- Turns air pressure into push on a hollow rod; a spring drives it back. Stroke 10 mm.
- Datum: front end of the fixed rear boss, z = 0, forward positive, piston at home.
- Boss: 9 mm diameter, from z = -15 to 0. A cushion washer, 10 mm outside and 1 mm thick, travels with the piston and meets the boss.
- Barrel: smooth 20 mm bore from z = -4.5 to 13.5. The fixed cover behind ends at z = -7.
- Rod: male M6x0.75 from z = 1 to 10, 5.97 mm pilot from 11.5 to 15, shoulder at 15. The piston is screwed against the shoulder to 1 N m, with adhesive.
- Front cushion: 11.5 mm outside, on the rod ahead of z = 15; needs backing.
- Spring: 12.9 mm inside, 24.5 mm long as fitted, front end at z = 28; 17 to 33 N.
- Bought U-cup 20x14x2.3 and guide band 20x1.5x2.5.
- Air up to 0.7 MPa, for a net push of up to 189 N on the rod; 7 N sideways. 5,000 a year.

Seal and band both have to stay in 18 mm of smooth bore through a 10 mm stroke, so the head is only 8.5 mm long. A recess 6 mm deep lets it sit over the boss, which costs no extra length. The recess is 9.4 mm wide, clear of the boss by 0.2 mm. A 10.2 mm groove at its floor keeps the cushion in.

The head is 19.6 mm across. The band groove, 16.94 mm, puts the band at 19.94 mm, so the metal stays 0.17 mm off the bore even when pushed aside.

Ahead of the head, a 12 mm sleeve runs to the rod's shoulder. It centres the spring and backs the front cushion. Its middle is waisted to 8 mm, which leaves 22 mm² round the rod. Tightening clamps it with about 1000 / (0.2 x 6) = 833 N; with the greatest push on top, that gives (833 + 189) / 22 = 46 MPa, against a yield of about 275 MPa.

It is turned from 6061-T6 bar: grooves, sleeve and rod seat in one chucking, recess and thread from the other end.

The model, in build123d:

```python
"""Piston, built forward from its rear face: z = 0 here is z = -5 in the brief."""

from build123d import *

BORE = 20
EDGE = 0.3  # lead-ins and broken edges
PISTON_D = BORE - 0.4  # only the guide band and the seal touch the bore
PISTON_L = 8.5
SEAL_GROOVE_D = 14
SEAL_GROOVE_Z = 1.2
SEAL_GROOVE_W = 2.7
BAND_GROOVE_D = 16.94  # leaves the guide band 0.06 of play in the bore
BAND_GROOVE_Z = 4.9
BAND_GROOVE_W = 2.6
SLEEVE_D = 12
SLEEVE_END = 20
SLEEVE_WAIST_D = 8
SLEEVE_WAIST_Z = 10
SLEEVE_WAIST_W = 8
RECESS_D = 9.4  # clears the cap's boss, and is the lip that keeps the bumper in
RECESS_L = 6
BUMPER_GROOVE_D = 10.2
BUMPER_GROOVE_W = 1.1
PISTON_THREAD = 6


def disc(d, z=0, bore=0):
    """Sketch of a circle or ring square to the axis."""
    with BuildSketch(Plane.XY.offset(z)) as sketch:
        Circle(d / 2)
        if bore:
            Circle(bore / 2, mode=Mode.SUBTRACT)
    return sketch.sketch


def rims(builder, *places):
    """The round edges about the axis at the places (diameter, z)."""
    return [edge for edge in builder.edges().filter_by(GeomType.CIRCLE) for d, z in places
            if abs(edge.radius - d / 2) < 1e-4 and (edge.arc_center - Vector(0, 0, z)).length < 1e-4]


with BuildPart() as piston:
    extrude(disc(PISTON_D, bore=PISTON_THREAD), PISTON_L)
    # The sleeve centres the spring and backs the front bumper; past its thread the bore centres on the rod
    extrude(disc(SLEEVE_D, bore=PISTON_THREAD), SLEEVE_END)
    extrude(disc(BORE, SLEEVE_WAIST_Z, SLEEVE_WAIST_D), SLEEVE_WAIST_W, mode=Mode.SUBTRACT)
    extrude(disc(BORE, SEAL_GROOVE_Z, SEAL_GROOVE_D), SEAL_GROOVE_W, mode=Mode.SUBTRACT)
    extrude(disc(BORE, BAND_GROOVE_Z, BAND_GROOVE_D), BAND_GROOVE_W, mode=Mode.SUBTRACT)
    extrude(disc(RECESS_D), RECESS_L, mode=Mode.SUBTRACT)
    extrude(disc(BUMPER_GROOVE_D, RECESS_L), -BUMPER_GROOVE_W, mode=Mode.SUBTRACT)
    chamfer(rims(piston, (PISTON_D, 0), (PISTON_D, PISTON_L), (RECESS_D, 0),
                 (SLEEVE_D, SLEEVE_END), (PISTON_THREAD, SLEEVE_END)), EDGE)

result = piston.part
```
